Five leads come up out of a tilting joint into a rotor hub. Below this point they move with the joint; above it they end in bolted lugs and small plugs, which must not feel that movement. Design the piece that holds them. 12 a year, four per aircraft.

Datum: the hub's axis, at the floor of its 50 mm pocket. The leads rise through a 34 mm hole in the middle of that floor, and the piece is bonded to the floor round it. The leads are two power leads of 13 mm, one 5 mm cable and two of 3 mm, all silicone or rubber covered. They are threaded before the lugs are crimped on. The joint moves by 30° to any side, but the leads are twisted, so the pull is slight.

A rubber disc bonded to floor and leads alike stops the movement without a hard edge to chafe them. EPDM sheet of 4 mm is enough for the slight pull, and a laser cuts disc and holes in one go.

The disc is 49 mm across, so it drops into the 50 mm pocket and has a bonding ring 6.5 mm wide round the 34 mm hole and its 1 mm chamfer.

Each hole has its lead's own diameter, so the rubber lies against it all round and a thin film of adhesive is enough. This must be a neutral-curing silicone, as common glues don't hold on silicone leads, and the EPDM needs the primer that the adhesive's maker names for it. No slits are needed, as the leads are threaded before they get their lugs. The two 13 mm holes lie side by side, 7.5 mm off the axis, with 2 mm of rubber between them. The small ones use the space above and below: the 5 mm hole at 9 mm, and the 3 mm ones at 14.5 mm on the same side and 9 mm on the other. All five stay within the floor's hole, so no lead is kinked over its edge.

The part in CadQuery (millimetres):

```python
"""Lead grip."""

import cadquery as cq

MAIN_D = 13
LINK_D = 5
SIGNAL_D = 3
GRIP_MAIN = 7.5
GRIP_SIGNAL = {"link": 9, "pitch": -9, "roll": 14.5}
GRIP_T = 4
HUB_BORE = 50


def lead_grip(d, *signals):
    grip = (
        cq.Workplane("XY")
        .circle(d / 2)
        .extrude(GRIP_T)
        .cut(
            cq.Workplane("XY")
            .pushPoints([(-GRIP_MAIN, 0), (GRIP_MAIN, 0)])
            .circle(MAIN_D / 2)
            .extrude(GRIP_T)
        )
    )
    for name in signals:
        grip = grip.cut(
            cq.Workplane("XY")
            .center(0, GRIP_SIGNAL[name])
            .circle((LINK_D if name == "link" else SIGNAL_D) / 2)
            .extrude(GRIP_T)
        )
    return grip


result = lead_grip(HUB_BORE - 1, *GRIP_SIGNAL)
```
